Two spray cannons of 6.5 kg each stand on a welded rack behind a field robot, and this is the rack's rear wall; bumps treble their weight, and half of it comes to this wall. With x from the centreline and z from the ground, it is welded to the rear edges of a shelf (z 358 to 361, x ±189), a ledge (z 540 to 544, x ±189), two pump plates (x 137 to 143 on each side, z 361 to 503) and two cannon pads (x 100 to 262 on each side, top at z 592). Between the pads a removable cover lies on the ledge with its top at z 545.5 and lifts straight up. The rack stands in rain and spray, hands touch its edges, and 40 are built a year.

Each pad brings 6.5 × 9.81 × 3 / 2 = 96 N to this wall, so strength is no issue and 3 mm S235 serves for clean welding. It is cut flat by laser, both faces' edges are chamfered for the hands, and it is coated with the welded rack.

The body is 378 mm wide, like the shelf, and spreads into two wings that reach x ±262 behind the pads. Sloping lower edges carry the wings back into the body. The bottom edge is at z 354, 4 mm under the shelf, which leaves a step for a fillet weld. The bottom corners are rounded by only 4 mm, so that the rounding ends at the shelf's underside: an 18 mm radius would leave the shelf's square rear corners standing out by up to 7 mm, unwelded and bare to the hands.

Between the pads the top edge drops to z 546. That is 0.5 mm above the cover, so its edge is shielded and it still lifts out.

A five-sided window in each wing leaves at least 19 mm of plate around it. Two upright and two cross slots open the body; below the upright ones, 68 mm of each pump plate's edge remains to weld.

The model, in CadQuery:

```python
"""Rack back."""

import cadquery as cq

SHEET_T = 3
PAD_Z = 592
PAD_X0 = 100
PAD_X1 = 262
RACK_X = 189
SHELF_Z = 358
NOTCH_Z = 546
RACK_WING = [(RACK_X, 488, 10), (248, 533, 10), (PAD_X1, PAD_Z), (PAD_X0, PAD_Z), (PAD_X0, NOTCH_Z, 3)]
RACK_WINDOW = [(152, 573, 4), (228, 573, 4), (220, 541, 4), (194, 520, 4), (152, 545, 4)]
UPRIGHT_SLOT, CROSS_SLOT, CROSS_SLOT_Z = (136, 477, 31, 96), (188, 23), (398, 516)


def both_sides(half):
    """A right half, from the bottom up, and its mirror image."""
    return [*half, *[(-p[0], *p[1:]) for p in reversed(half) if p[0]]]


def sheet(points):
    """A sheet with a closed outline; a third number rounds that corner."""
    body = cq.Workplane("XZ").polyline([p[:2] for p in points]).close().extrude(SHEET_T)
    for u, v, r in (p for p in points if len(p) == 3):
        body = body.edges(cq.selectors.NearestToPointSelector((u, -SHEET_T / 2, v))).fillet(r)
    return body


def pads(spots, size, r):
    return cq.Workplane("XZ").pushPoints(spots).rect(*size).extrude(SHEET_T).edges("|Y").fillet(r)


x, z, *upright = UPRIGHT_SLOT
window = sheet(RACK_WINDOW)
plate = (
    sheet(both_sides([(RACK_X, SHELF_Z - 4, 4), *RACK_WING]))  # the bottom corners' rounding ends at the shelf's underside
    .cut(window)
    .cut(window.mirror("YZ"))
    .cut(pads([(x, z), (-x, z)], upright, 5))
    .cut(pads([(0, v) for v in CROSS_SLOT_Z], CROSS_SLOT, 5))
)

result = plate
```
